- Two of these enclose the wave spring of a slipping brake on a motor's hub. One presses on a friction disc, the other on a circlip.
- Hub: 35 mm across, with two flats 33.4 mm apart. It turns with the motor at up to about 3,030 rpm.
- Friction disc: 46 mm outside, 35.5 mm inside, friction 0.35.
- Wave spring: 46 × 35.4 mm, three waves, 115 N.
- The disc slips in emergency stops. Its drag must reach the hub and must not turn the spring or the circlip.
- The part slides along the hub as the disc wears.
- Room along the hub from disc to circlip: 2.9 mm for both parts and the spring, which is 0.6 mm thick and must not be pressed flat.
- Six in each robot arm, 12,000 a year.

A flat washer with a keyed hole does this job, and at 12,000 a year it is stamped. The same part serves on both sides of the spring.

The drag on one face is 115 N × 0.35 × 20.4 mm = 0.82 N m. The hole has two flats 33.5 mm apart that bear on the hub's. The load lands near their ends, about 5 mm from the middle, with some 80 N at each flat. On an edge only 1 mm thick that would soon dent soft steel, so I take C45 and harden it. Hardening also stops the wave crests from wearing grooves.

The round part of the hole is 35.2 mm across, 0.1 mm clear all round, and each flat has 0.05 mm, so the ring slides freely but hardly rattles. The outside is 46 mm, equal to disc and spring, and backs both over their full width. At 1 mm thick the ring spreads three points of spring force over the soft lining.

The part in build123d (millimetres):

```python
"""Large pressure ring."""

from functools import cache
from build123d import *

SHOULDER_OFFSET = 140.5  # J1 to the upper arm
WRIST_OFFSET = 102.5  # forearm to J5, and J4 to J6
MODULE = dict(
    name=("Large", "Small"),
    r=(59.5, 39),  # barrel
    end=(-64.5, -49),  # its output end
    port_r=(57.5, 37),
    port=(67, 45.5),  # face of the side port
    reach=(SHOULDER_OFFSET, WRIST_OFFSET),  # to the axis of the next module
    blend=(5, 4),  # between barrel and port
    relief=(0.8, 0.8),  # arched recess on each flank
    arch=(((-0.88, 0), (-0.66, 0.33), (-0.2, 0.5), (0.4, 0.3), (0.88, 0)), ((-1.15, 0), (-1, 0.15), (-0.58, 0.3), (0, 0.52), (0.42, 0.6), (0.78, 0.4), (0.88, 0))),  # its outline, in barrel radii
    arch_foot=(4, -4),  # from the output end: the large one leaves a bead, the small one runs out and round the back
    skirt=(45, 30),  # sloping edge of the cap, on the axis
    rim=(46.5, 31),  # sloping rim under it
    top=(81, 58),  # face of the cap
    cap_edge=(7, 3.5),
    bay=(55.5, 35.5),  # inside radius
    sleeve=(47, 28.5),  # outside radius of the motor sleeve
    rib_angles=((30, 90, 150, 210, 270, 330), (45, 135, 225, 315)),  # sleeve to wall
    rib=(9, 7),
    m=(4, 3),  # thread of coupling, reducer and plate screws
    couple_r=(50, 31.5),
    couple_angles=(tuple(90 * k + s for k in range(4) for s in (15, 75)), tuple(22.5 + 45 * k for k in range(8))),
    couple_screw=(12, 10),
    twist=(10, 12),  # of the keyhole coupling
    spigot=(45, 27.5),
    locating_screw=(12, 10),
    locating_seat=(55.5, 35.5),  # radius under its head
    flange_r=(56.5, 36.5),  # also the land on the housing
    flange_rim=(4.5, 3),
    flange_web=(5.5, 4),
    gear_size=(25, 14),  # hat-type strain wave reducer
    ratio=(121, 101),
    gear_r=(55, 35),
    gear_bolt_r=(51, 32),
    gear_bolts=(12, 8),
    gear_screw=(35, 25),
    spline_r=(42.5, 25),
    spline_w=(10, 6),
    spline_bolt_r=(38.5, 22),
    spline_screw=(25, 16),
    teeth_r=(31.75, 17.8),
    race_r=(44, 26.5),  # crossed roller bearing
    race_w=(18, 13),
    race_step=(3, 2),  # its inner ring stands out so far
    brim=(3, 2.5),  # flexspline's brim
    brim_r=(45, 28),  # its centring bore
    front_t=(5, 3.5),  # front plate
    rear_t=(7, 5),  # rear plate
    rear_bolt_r=(50.5, 31),
    rear_screw=(16, 12),
    stator_r=(42.5, 25),
    stack=(23, 14),
    coil=(5.5, 4),  # end windings
    slots=(18, 12),
    poles=(20, 14),
    gap_r=(31.5, 17.5),  # stator bore
    rotor_r=(25.5, 13),  # rotor bore
    shaft_r=(15, 8.5),  # bearing bore
    nose_r=(13, 7.5),  # seat of the wave generator
    nose_shoulder=(0.8, 0.5),
    tail_r=(13, 8),  # seat of the brake hub, and outside of the inner seal
    press=(0.04, 0.03),  # interference of both seats
    shaft_bore=(11, 6.5),
    bearing_r=(21, 13),  # also the seal's
    bearing_w=(7, 5),  # also the seal's
    tube_r=(10, 6),  # wire tube
    tube_bore=(8, 4.25),
    mouth=(8, 5),  # its bore at the output flange, where the small one takes a bush
    tube_flange=((19, 3), (13.5, 2)),  # radius and thickness
    tube_bolt_r=(15.5, 10.5),
    tube_screw=(8, 6),  # M3 with button heads, which leave the wires no edge
    tail_bearing_r=(13.5, 9),  # 6704 and 6701, between brake hub and wire tube
    inner_seal_w=(4, 3),
    gear_seals=((34, 47, 10.5), (19.2, 29.2, 6.5)),  # radii of the O-rings on the reducer's two faces, inside its screws, and round the wire tube
    hub_r=(17.5, 11),  # brake hub under the star
    hub_flange=(23, 14),  # also the friction discs and pressure rings
    clip=((16.5, 1.5), (10.5, 1.2)),  # DIN 471: groove radius and thickness
    bearing_spring=((4, 0.8, 0.65), (3, 0.5, 0.55)),  # wave washer: waves, thickness, squeeze; 215 and 70 N hold the rotor against the wave generator's thrust
    brake_spring=((3, 0.6, 0.75), (3, 0.35, 0.7)),  # 115 and 46 N
    knob=(28, 21),  # length of the release knob, which stands above the cable bracket
    star_arm=(12.5, 6.5),  # the arms that strike the brake pin taper from this width at the hub
    star_root=(10, 5),  # their blend into the star's ring
    pin_r=(34, 21.5),  # brake pin from the axis
    brake_angle=(112, 98),  # the motor leads leave at minus this
    ring_r=(19, 14.5),  # encoder rings of 32 pole pairs
    pole=(1.5, 1.28),  # their pole width
    board_bore=(10.2, 7),
    board_angles=((75, 195, 285, 345), (20, 150, 282)),  # the board's own standoffs
    post_r=(49, 30.5),  # standoffs and cap screws
    post_angles=((45, 135, 225, 315), (60, 180, 300)),
    posts=((40, 15), (35, 8)),  # under the cable bracket and the cap; they pass the board without touching it
    way_w=(12, 9),  # notch for the wires from the port
    brake_way=(96, 124),  # angle of the board's notch for the brake leads
    sockets=(dict(J1=(32, -16, 90), J2=(-32, -16, 90), J3=(37, 16, 0), J4=(-32, 16, 0), J5=(13.5, -30, 0), J6=(4, 37, 0), J7=(-6, -48, 90)),
             dict(J1=(20, -11, 90), J2=(-22, -9, 295), J3=(21, 12, 0), J4=(-22, 8, 0), J5=(3, -21.5, 90), J6=(-11, 17, 0), J7=(10, -18, 90))),  # x, y, heading
    grommet=((7.5, 10, 12.5), (4, 6, 8)),  # radius of its bore, its hole and its flanges
    sliding_t=(1.2, 0.8),  # sliding ring
    band_t=(1.8, 1.7),  # seam band
    band_stretch=(1.15, 0.75),  # it is moulded 2 % under size
    bundle_r=(2, 2),  # a wire set
    tie_r=((20, 28), (15.5,)),  # ties on the cable bracket's arm, at the end of the slack loops
    lead_in=(20, 15),  # where the wires come down in front of a terminal
    tails=(dict(port=(75, 55), tube=(48, 28), leads=(42, 41, 22, 50)), dict(port=(55, 45), tube=(55, 26), leads=(37, 34, 28, 42))),  # free lengths: power and bus; winding, phases, thermistor and brake
    amps=((9, 15), (3, 5.5)),  # in a phase: the most without end, and the drive's limit, which gives the peak torque
    rated=(87, 10),  # N m, the reducer's for its full life at 2000 rpm
    peak=(207, 34),
    speed=(150, 180),  # degrees a second
)
SEAM_LAP = 1.8
SEAM_PLAY = 0.2
SEAT_RING = 11  # wall that carries the reducer
PILOT = 2  # centring steps
DIAPHRAGM_ROOM = 1.2  # of the flexspline's brim, which the front plate's register leaves free
WAVE_TRAVEL = 0.3  # what a fitted wave washer has left until it is flat
LINING_T, PRESSURE_T, HUB_FLAT = 0.5, 1, 0.8  # friction discs on the star; pressure rings, keyed by two flats on the hub
STAR_T = 1
ENCODER_T, ENCODER_GAP, ENCODER_HUB = 2.5, 1.4, 5  # the gap includes the reading chip
ENCODER_LIP = 1
TUBE_STEP = 0.5
TAIL_BEARING_W = 4
BOARD_T = 1.6
BOARD_POST = 20
BRACKET_T = 1.5


class Module:
    """One column of MODULE, and the heights that follow from it, from the output to the cap."""

    def __init__(j, column):
        vars(j).update({key: pair[column] for key, pair in MODULE.items()})
        j.mate = j.port - j.reach  # coupling face of the output flange
        j.tube_foot = j.mate - j.tube_flange[1]
        j.spline = j.mate + j.flange_web
        j.race = j.spline + j.spline_w + j.race_step
        j.front = j.race + j.race_w + j.brim
        j.gear_pilot = j.front - j.brim + DIAPHRAGM_ROOM
        j.seat = j.front + j.front_t
        j.floor = j.seat + SEAT_RING
        j.front_bearing = j.seat + PILOT - j.bearing_w
        j.seal = j.front_bearing - 1.5 - j.bearing_w
        j.stator = j.seat + PILOT + 1 + j.coil
        j.stator_end = j.stator + j.stack
        j.deck = j.stator_end + j.coil + 1 + PILOT
        j.rear = j.deck + j.rear_t
        j.rear_bearing = j.rear - 2 - j.bearing_spring[1] - WAVE_TRAVEL - j.bearing_w
        j.star = j.rear + 3
        j.pressure = j.star + STAR_T + LINING_T
        j.groove = j.pressure + 2 * PRESSURE_T + j.brake_spring[1] + WAVE_TRAVEL
        j.board = j.rear + BOARD_POST
        j.motor_ring = j.board - ENCODER_GAP - ENCODER_T
        j.hub_top = j.motor_ring + ENCODER_LIP
        j.tail_bearing = j.hub_top - 0.3 - TAIL_BEARING_W
        j.tail = j.tail_bearing - 0.5 - j.inner_seal_w
        j.output_ring = j.board + BOARD_T + ENCODER_GAP
        j.tube_end = j.output_ring + ENCODER_T + ENCODER_HUB - ENCODER_LIP
        j.tube_seat = j.tube_r - TUBE_STEP
        j.bracket = j.rear + j.posts[0]
        j.boss = j.bracket + BRACKET_T + j.posts[1]
        j.seam = j.end + SEAM_LAP - SEAM_PLAY
        j.plate_r = j.bay - 1
        j.way_r = (j.sleeve + j.bay) / 2  # the wires pass between sleeve and wall
        j.tab = j.way_r - j.bundle_r - 0.5
        j.washer_t = {3: 0.5, 4: 0.8}[j.m]
        j.gear_angles = tuple((k + 0.5) * 360 / j.gear_bolts for k in range(j.gear_bolts))


LARGE = Module(0)
UP = (Align.CENTER, Align.CENTER, Align.MIN)


@cache
def make_pressure_ring(j):  # one on each side of the brake's wave washer
    with BuildSketch() as bore:
        Circle(j.hub_r + 0.1)
        Rectangle(2 * (j.hub_r - HUB_FLAT + 0.05), 3 * j.hub_r, mode=Mode.INTERSECT)
    with BuildPart() as washer:
        Cylinder(j.hub_flange, PRESSURE_T, align=UP)
        extrude(bore.sketch, PRESSURE_T, mode=Mode.SUBTRACT)
    return washer.part


result = make_pressure_ring(LARGE)
```
